Four uprights stand around the front axle of a small off-road vehicle and tie its lower frame rails to its upper ones. Each stands on the flat top of a 30 mm wide lower rail, which is the datum, and carries a 25 mm round upper rail that runs level along the vehicle with its axis 510 mm higher. A vertical suspension plate lies against the face toward the axle from 5 to 242 mm up, its edge on the post's middle line. On the opposite face, two posts take a 20 mm tube at 45°, 170 mm up; the other two take 16 mm bars at 360 and 445 mm. At full bump the spring lifts the upper rail and pulls each post with about 1.5 kN. Mud and rain reach it; 20 are needed a year.

The post needs flat faces more than strength. A 30 x 30 x 2 mm box tube with rounded corners has 217 mm² of section, so 1.5 kN gives only 7 MPa. Its flat side lets the suspension plate lie on half the width, with room for a fillet weld along the plate's edge. A round tube would touch the plate along a line.

It is mild steel, sawn square at 507 mm, 3 mm below the upper rail's axis. A 25 mm cope across the front and rear walls then forms the saddle for the rail. The side walls are 26 mm apart inside, so they stand uncut beside the 25 mm rail and can be welded to it. All four posts are the same, because the upper rail is level here.

CAD program (OpenSCAD, mm):

```openscad
// Front post.

$fn = 96;
eps = 0.01;

BOX = 30;
BOX_WALL = 2;
POST_GAP = 3;
RAIL_TOP = 280;
RAIL_TUBE = [25, 2];
RAIL_KNEE = [-1055, 790];

// Height above the lower rail of the upper rail's centre line.
height = RAIL_KNEE[1] - RAIL_TOP;

module rounded_square(size, radius) {
    offset(r = radius)
        square(size - 2 * radius, center = true);
}

module box_tube(length, size = BOX, wall = BOX_WALL) {
    difference() {
        linear_extrude(length)
            rounded_square(size, wall + 1);
        translate([0, 0, -eps])
            linear_extrude(length + 2 * eps)
                rounded_square(size - 2 * wall, 1);
    }
}

difference() {
    box_tube(height - POST_GAP);
    translate([0, 0, height])
        rotate([0, 90, 0])
            cylinder(d = RAIL_TUBE[0], h = BOX + 2, center = true);
}
```
